- Job: the emblem on a toy robot's chest, which glows red when an amber lamp behind it flashes.
- Datum: x from the middle, z from the floor, d forward of the torso's seam plane.
- The front shell has a U-shaped recess, a smooth curve through (x, z) = (0,88), (5.8,88.6), (11.1,90.4), (16.5,94.5), (21.3,100.2), (26.7,103.6), (28.7,107.6), (27.2,113.6), (24.6,118), (19.7,120.2), (15.4,118.9), (12.4,114.8), (9.8,109.7), (5.8,106.8), (0,106), mirrored, with 0.1 mm to spare all round. Its floor lies 0.6 mm under the chest's surface.
- Chest surface at x = 0: d 28.3 at z 94, 28.5 at z 101, 28 at z 109, 26.5 at z 117; it curves back to about x ±37 at the seam.
- Two 5.2 mm sockets at (±21, 108) end at d 19 in a 1.6 mm floor with a 2.9 mm hole, reached from inside.
- Lamp: 3 mm, at (0, 97), tip at d 28.4.
- A child may press with 133 N.
- 200,000 a year.

The lens has to pass light and stand a hard press, so I mould it in clear red polycarbonate. Its outer face follows the chest 2 mm proud, with a wall of 1.3 mm. That leaves a 1.3 mm gap over the recess floor, and the lamp's tip clears the inside by about 0.7 mm. Under a press the posts behind it and then the rim bear on the shell, and the middle can sink only 1.3 mm before it lands too, or 0.7 mm over the lamp.

The rim locates the lens in the recess. Two 4.6 mm posts behind it take 2.3 mm tapping screws from inside the torso, so no screw head shows. The posts have 0.3 mm of room all round in their sockets and do not fight the rim. Their pilot holes are 1.95 mm, to keep the hoop stress low in a plastic that cracks round tight screws. A row of 54 small domes, 0.35 mm proud, follows the edge.

The rim's outer flank is about 3 mm high and the inner one about 1.3 mm. Straight, they would drag in the mould, so both have the 1° that polished polycarbonate needs: the outer flank narrows toward the face and the inner one opens toward the rear, which keeps 1.3 mm of wall between them. The draft counts from d 20, where the rim's foot lies lowest, at the sides. The gap round the foot so grows from 0.1 mm there to about 0.23 mm at the middle, still less than the posts' 0.3 mm.

CAD program (build123d, mm):

```python
"""Chest lens, in its place on the robot: x and z are the brief's, and d runs along -y."""

import math
from functools import cache
from build123d import *

SKIN_DRAFT = 2
LONG = 8
POST_D = 4.6
PILOT_D = 1.85
PC_PILOT_D = 1.95
SHORT_PILOT = 5.5
WELL_FLOOR = 1.6
TORSO = [(50, 30, 22, 0.72), (62, 32.5, 25, 0.72), (74, 34.5, 26.5, 0.72), (85, 35.3, 27.5, 0.7), (94, 35.6, 28.3, 0.68), (101, 37, 28.5, 0.68),
         (109, 37.9, 28, 0.68), (117, 36.7, 26.5, 0.68), (124, 34, 24, 0.68), (130, 30.2, 20, 0.68), (136, 23.5, 14, 0.66)]  # height, half width, depth, fullness
LENS = [(0, 88), (5.8, 88.6), (11.1, 90.4), (16.5, 94.5), (21.3, 100.2), (26.7, 103.6), (28.7, 107.6), (27.2, 113.6), (24.6, 118), (19.7, 120.2),
        (15.4, 118.9), (12.4, 114.8), (9.8, 109.7), (5.8, 106.8), (0, 106)]
LENS_RISE, LENS_SINK, LENS_WALL, LENS_BEADS, BEAD_D, BEAD_H = 2, 0.6, 1.3, 54, 2.6, 0.35
LENS_DRAFT, LENS_FOOT = 1, 20  # of the rim's flanks, and the level of the rim's lowest foot
LENS_SCREWS = [(x, 108, 19) for x in (-21, 21)]
X, Y, Z = Vector(1, 0, 0), Vector(0, 1, 0), Vector(0, 0, 1)
FRONT = (X, Z, -Y)
CUT = Mode.SUBTRACT


def tan(degrees):
    return math.tan(math.radians(degrees))


def at(side, u, v, w=0):
    return side[0] * u + side[1] * v + side[2] * w


def across(points):
    """The same outline on the other side of u = 0."""
    return [(-p[0], *p[1:]) for p in reversed(points)]


def whole(half):
    """A symmetric outline from its half."""
    return half + across([p for p in half if p[0]])


def oblong(u0, u1, v0, v1, radius=0):
    return [(u0, v0, radius), (u1, v0, radius), (u1, v1, radius), (u0, v1, radius)]


def contour(points, side, w, grow=0):
    """A closed outline, offset by grow: corners (u, v, radius) joined by lines, or a smooth curve through points (u, v)."""
    spots = [Vector(*p[:2]) for p in points]
    near = list(zip(spots[-1:] + spots[:-1], spots, spots[1:] + spots[:1]))
    hand = math.copysign(1, sum(b.cross(c).Z for _, b, c in near))
    place = lambda p: at(side, p.X, p.Y, w)
    if len(points[0]) == 2:
        return Wire([Edge.make_spline([place(b + ((b - a).normalized() + (c - b).normalized()).normalized().cross(Z) * hand * grow) for a, b, c in near], periodic=True)])
    corners = []
    for (a, b, c), (_, _, radius) in zip(near, points):
        into, out = (b - a).normalized(), (c - b).normalized()
        tip = b + (into + out).cross(Z) * (hand * grow / (1 + into.dot(out)))
        turn = math.atan2(into.cross(out).Z, into.dot(out))
        radius = radius and max(radius + grow * math.copysign(1, turn * hand), 0.2)
        leg, bulge = radius * abs(math.tan(turn / 2)), radius * (1 / math.cos(turn / 2) - 1)
        corners.append([place(p) for p in ((tip - into * leg, tip + (out - into).normalized() * bulge, tip + out * leg) if radius else (tip,))])
    edges = []
    for corner, following in zip(corners, corners[1:] + corners[:1]):
        if len(corner) == 3:
            edges.append(Edge.make_three_point_arc(*corner))
        edges.append(Edge.make_line(corner[-1], following[0]))
    return Wire(edges)


def prism(points, side, w0, w1, grow=0, draft=0):
    """The outline at w0 carried to w1; with a draft it narrows on the way (widens, if negative)."""
    start = contour(points, side, w0, grow)
    if not draft:
        return Solid.extrude(Face(start), side[2] * (w1 - w0))
    return Solid.make_loft([start, contour(points, side, w1, grow - abs(w1 - w0) * tan(draft))], ruled=True)


def peg(side, u, v, d, w0, w1, draft=0, seam=(0.8, 0.6)):
    """A round of diameter d at w0 that runs to w1; with a draft it narrows on the way (widens, if negative)."""
    plane, length = Plane(at(side, u, v, w0), x_dir=at(side, *seam), z_dir=side[2] * (w1 - w0)), abs(w1 - w0)
    return Solid.make_cone(d / 2, d / 2 - length * tan(draft), length, plane) if draft else Solid.make_cylinder(d / 2, length, plane)


def beyond(side, w=0):
    """All that lies past the level w on that side."""
    return prism(oblong(-300, 300, -300, 300), side, w, w + 300)


def both(shape, *others):
    """What the shapes have in common."""
    for other in others:
        shape = Part() + shape.intersect(other).solids()
    return shape


def blend(rows):
    """A curve from 0 to 1 through rows of numbers that never overshoots them."""
    steps = [max(math.dist(a[:2], b[:2]), math.dist(a[2:4], b[2:4]), abs(a[4] - b[4])) for a, b in zip(rows, rows[1:])]
    rates = [[(q - p) / h for p, q in zip(a, b)] for a, b, h in zip(rows, rows[1:], steps)]
    slopes = [[2 * p * q / (p + q) if p * q > 0 else 0 for p, q in zip(a, b)] for a, b in zip(rates, rates[1:])]
    slopes = [rates[0], *slopes, rates[-1]]

    def row(share):
        s, k = share * sum(steps), 0
        while k < len(steps) - 1 and s > steps[k]:
            s, k = s - steps[k], k + 1
        t, h = s / steps[k], steps[k]
        return [(1 + 2 * t) * (1 - t) ** 2 * a + t * (1 - t) ** 2 * h * p + t * t * (3 - 2 * t) * b + t * t * (t - 1) * h * q for a, b, p, q in zip(rows[k], rows[k + 1], slopes[k], slopes[k + 1])]
    return row


def upright(rows):
    """Sections for pod() from rows (v, half width, depth, fullness)."""
    return tuple((-half, v, half, v, depth, full, full, 0.5) for v, half, depth, full in rows)


@cache
def arches(sections, count):
    """Points and outward normals of a smooth body's arches. A section (u0, v0, u1, v1, depth, fullness, fullness, crest) arches from rim to rim; a fullness of 0.55 is an ellipse, 0.9 nearly square."""
    row = blend(sections)

    def spot(share, turn):
        u0, v0, u1, v1, depth, full0, full1, crest = row(share)
        start, end = Vector(u0, v0), Vector(u1, v1)
        rim, full, t = (start, full0, turn) if turn <= 1 else (end, full1, 2 - turn)
        run = start + (end - start) * crest - rim
        handles = (rim, rim + run.normalized() * (full * depth * tan(SKIN_DRAFT)) + Z * (full * depth), rim + run * (1 - full) + Z * depth, rim + run + Z * depth)
        return sum((p * f for p, f in zip(handles, ((1 - t) ** 3, 3 * t * (1 - t) ** 2, 3 * t * t * (1 - t), t ** 3))), Vector())

    def normal(share, turn):
        return (spot(share + 0.002, turn) - spot(share - 0.002, turn)).cross(spot(share, turn + 0.002) - spot(share, turn - 0.002)).normalized()

    hand = math.copysign(1, normal(0.5, 1).Z)
    return [[(spot(i / (count - 1), k / 6), normal(i / (count - 1), k / 6) * hand) for k in range(-1, 14)] for i in range(count)]


@cache
def pod(sections, side, grow=0, count=16):
    """Half of a smooth body, offset by grow."""
    wires = []
    for i, arch in enumerate(arches(sections, count)):
        points = [spot + normal * grow for spot, normal in arch]
        if i in (0, count - 1):
            square = (arch[-2][0] - arch[1][0]).cross(Z).normalized()
            level = sum(p.dot(square) for p in points) / len(points)
            points = [p + square * (level - p.dot(square)) for p in points]
        points = [at(side, *p) for p in points]
        wires.append(Wire([Edge.make_spline(points, parameters=list(range(len(points)))), Edge.make_line(points[-1], points[0])]))
    return both(Solid.make_loft(wires), beyond(side))


def joined(*shapes):
    return Part() + [solid for shape in shapes for solid in shape.solids()]


def ball(centre, d):
    return Solid.make_sphere(d / 2, Plane(centre, z_dir=(0.5, 0.3, 0.8)))


def posts(side, screws, **more):
    """Posts for tapping screws, with their tips at the level w of each screw (u, v, w)."""
    return [peg(side, u, v, POST_D, w, w + 36, -1, **more) for u, v, w in screws]


def pilots(side, screws, depth=LONG - WELL_FLOOR + 0.6, d=PILOT_D):
    return [peg(side, u, v, d + 0.06, w - 0.5, w + depth, 0.5) for u, v, w in screws]


def chest(side, grow=0):
    return pod(upright(TORSO), side, grow)


def drafted(points, w, grow=0):
    """The outline from w forward, narrowing toward the face; it has its nominal size at the rim's lowest foot."""
    return prism(points, FRONT, w, 40, grow + (LENS_FOOT - w) * tan(LENS_DRAFT), LENS_DRAFT)


outline, top = whole(LENS), chest(FRONT, LENS_RISE)
border = contour(outline, FRONT, 40, -2.3)
with BuildPart() as lens:
    add(both(top, drafted(outline, 10)))
    hits = [top.find_intersection_points(Axis(border.position_at(k / LENS_BEADS), Y))[0] for k in range(LENS_BEADS)]
    add([ball(point - normal * (BEAD_D / 2 - BEAD_H), BEAD_D) for point, normal in hits])
    room = joined(chest(FRONT, -LENS_SINK + 0.05), both(chest(FRONT, LENS_RISE - LENS_WALL), drafted(outline, 9, -LENS_WALL)))
    add(room, mode=CUT)
    add(both(joined(*posts(FRONT, LENS_SCREWS)), chest(FRONT, LENS_RISE - LENS_WALL / 2)))
    add(pilots(FRONT, LENS_SCREWS, SHORT_PILOT, PC_PILOT_D), mode=CUT)

result = lens.part
```
